Between a hard plastic push button and a small circuit-board switch we need a soft piece, 100,000 a year. It has two jobs: to keep a hard press from crushing the switch, and to keep the button from falling out of the housing.

Take z = 0 at the top of the switch's own stem, which is 1.7 mm across there. The switch's case around it is 4.2 x 2.8 mm, with its top at z -0.5. The button's stem is a cross with round edges and arms about 1.1 mm thick. It ends at z 2.5, where it is 3.7 mm across, and widens to 3.8 at z 8. It comes down through a guide bore of 4.1 mm whose lower edge is at z 8.3, and this piece is fitted from below once the stem is through. The switch clicks at 3 N and bottoms after 0.25 mm, but the button travels 0.9 mm before its own stop. Aim for no more than about 10 N on the switch. No glue, please.

After the switch bottoms, 0.65 mm of button travel is left, and this piece has to swallow it. So its closed end is a 2.5 mm pad of thermoplastic elastomer, 70 Shore A, which the switch's narrow stem dents. I estimate about 10 N from that dent at full travel, to be tested.

A flat underside would miss the 10 N. It would also land on the switch's case, and at 0.9 mm of travel be pressed 0.4 mm onto it. That would squeeze the pad by 16% over some 9 mm² and add roughly 8 N, so the switch would take about 18 N. The underside is therefore cut back by 0.7 mm all round a central nose 2 mm across, which leaves 0.3 mm over the case at full travel. The force is to be tested with that nose, as it gives a little too.

The rest is a sleeve that grips the stem on the cross's four round edges. Its bore tapers from 3.4 to 3.3 mm, about 0.4 mm under the stem all the way, so it holds by its own stretch. A flared mouth helps it start.

At the rim it is 5.6 mm across and can't pass the 4.1 mm guide bore. It is 8 mm long, which leaves 0.3 mm below the bore's edge, so the button isn't held down on the switch.

It is injection moulded, parted at the rim, and stripped off its core.

CAD program (CadQuery, mm):

```python
"""Button tip. A cap of 70 Shore A, stretched over the button's stem."""

from math import copysign, radians, tan
import cadquery as cq

DRAFT = 1.0
LEAD_IN = 0.3
TIP_D = 5.6
TIP_BORE = 3.4
TIP_L = 8
TIP_PAD = 2.5
TIP_NOSE_D, TIP_NOSE_L = 2, 0.7  # only the nose meets the switch; the underside round it stays clear of the case


def peg(at, d, z0, z1, draft=DRAFT):
    """A round boss or core pin, d across at z0 and narrowing toward z1."""
    length = abs(z1 - z0)
    cone = cq.Solid.makeCone(
        d / 2,
        d / 2 - length * tan(radians(draft)),
        length,
        cq.Vector(*at, z0),
        cq.Vector(0, 0, copysign(1, z1 - z0)),
    )
    return cq.Workplane(obj=cone)


tip = (
    peg((0, 0), TIP_D, TIP_L, TIP_NOSE_L)
    .edges("<Z")
    .fillet(0.5)
    .union(peg((0, 0), TIP_NOSE_D, TIP_NOSE_L, 0))
    .cut(peg((0, 0), TIP_BORE, TIP_L, TIP_PAD, 0.5))
    .cut(peg((0, 0), TIP_BORE + 2 * LEAD_IN, TIP_L, TIP_L - 0.6, 35))
)

result = tip
```
